We need the cover over the roof of a walk-through air shower. It encloses electrical gear and an air duct that stand on a flat deck, 1,198 x 998 x 1.

Datum is the centre of the deck's underside, x to the right, y toward the exit, z up. The cabinets below measure 1,200 x 1,000, and the cover should end flush with them. The duct reaches z = 76; two stiffening ribs 20 deep hang over it. Stay below z = 110.

Two lids of 1,186 x 356, 4 kg each, lie on top at y = ±315. Each has a foam strip 18 wide along its edge and 16 M4 screws on 1,168 x 338, seven along and three across. With the lids off, lifting eyes at (±535, ±460) must come out upward; their collars are 25 across.

A conduit elbow and a socket, both M20, enter the right side at y = −250 and 290, z = 50. Wiped with isopropanol. 300 a year.

One sheet of 1.0 stainless 304 makes the top and all four sides. It is laser-cut, folded down 100 and welded at the corners. At 300 a year a press tool of this size would not pay, and 304 needs no paint against isopropanol.

The height leaves 99 − 76 = 23 above the duct, of which the ribs take 20. Outside, the hood is 1,200 x 1,000, and its walls close round the deck's edge.

The two openings are 1,150 x 320. That leaves a rim of 18 under each lid, just the width of its foam. They reach y = 475, and a lifting eye's collar ends at 460 + 12.5 = 472.5, so the eyes can be unscrewed and taken out. A bridge 310 wide remains between the openings.

Thirty-two holes of 5.4 take clinch nuts M4, so nobody has to hold a nut inside. The two side holes are 20.2 for the M20 threads.

The part in CadQuery (millimetres):

```python
"""Roof hood."""

import math
import cadquery as cq

WIDTH = 1200
DEPTH = 1000
ROOF_BAND = 100
T = 1
FIT = 0.2  # gap at a corner, a bonded edge or a sliding fit
CLINCH_HOLE = {4: 5.4, 5: 6.4, 6: 8.7}
STIFFENER_PITCH = 500
GLAND_HOLE = 20.2
SCREW_PITCH = 200  # the most along a gasket
HATCH = (1150, 320)
HATCH_PITCH = 630
LID_LAP = 18
WELL_Y = 290
SWITCH_Y = -STIFFENER_PITCH / 2
ALARM_Y = WELL_Y
LOW = (True, True, False)


def row(pitch, count):
    return [(k - (count - 1) / 2) * pitch for k in range(count)]


def border(w, h, across, up):
    """Evenly spaced points round a rectangle."""
    return [(a, b) for i, a in enumerate(row(w / (across - 1), across)) for j, b in enumerate(row(h / (up - 1), up))
            if i in (0, across - 1) or j in (0, up - 1)]


def gasket_screws(w, h, lap):
    """Round an opening of this size."""
    return border(w + lap, h + lap, *[math.ceil((side + lap) / SCREW_PITCH) + 1 for side in (w, h)])


LID_SCREWS = gasket_screws(*HATCH, LID_LAP)
HOOD_NUTS = [(x, middle + y) for middle in row(HATCH_PITCH, 2) for x, y in LID_SCREWS]


def channel(length, w, h, t):
    """A channel along y with its web on z = 0 and its legs up."""
    outside = cq.Workplane("XY").box(w, length, h, centered=LOW).edges("|Y and <Z").fillet(2 * t)
    inside = (
        cq.Workplane("XY", origin=(0, 0, t))
        .box(w - 2 * t, length, h, centered=LOW)
        .edges("|Y and <Z")
        .fillet(t)
    )
    return outside.cut(inside)


def tray(l, w, h, t):
    """A pan on z = 0 with four walls folded up; they meet corner to corner, for welding, over a square relief."""
    straight = h - 2 * t
    walls = cq.Workplane("XY", origin=(0, 0, 2 * t))
    ends = walls.pushPoints([(x, 0) for x in row(l - t, 2)]).box(t, w - 2 * t - FIT, straight, centered=LOW)
    sides = walls.pushPoints([(0, y) for y in row(w - t, 2)]).box(l - 2 * t - FIT, t, straight, centered=LOW)
    return (
        channel(w - 4 * t, l, h, t)
        .union(channel(l - 4 * t, w, h, t).rotate((0, 0, 0), (0, 0, 1), 90))
        .union(ends)
        .union(sides)
    )


def pierce(points, d, plane, reach=5):
    """Round holes through the sheet that lies at the plane."""
    return plane.pushPoints(points).circle(d / 2).extrude(reach, both=True)


def window(w, h, at, plane, r=2, reach=5):
    """An oblong cut-out through the sheet that lies at the plane."""
    return plane.center(*at).rect(w, h).extrude(reach, both=True).edges("|Z").fillet(r)


side = cq.Workplane("YZ", origin=(WIDTH / 2, 0, 0))
top = cq.Workplane("XY", origin=(0, 0, ROOF_BAND))

hood = tray(WIDTH, DEPTH, ROOF_BAND, T).rotate((0, 0, 0), (1, 0, 0), 180).translate((0, 0, ROOF_BAND))
for y in row(HATCH_PITCH, 2):
    hood = hood.cut(window(*HATCH, (0, y), top, r=5))
# conduit elbow and alarm socket, M20 x 1.5
hood = hood.cut(pierce([(y, ROOF_BAND / 2) for y in (SWITCH_Y, ALARM_Y)], GLAND_HOLE, side))
hood = hood.cut(pierce(HOOD_NUTS, CLINCH_HOLE[4], top))

result = hood
```
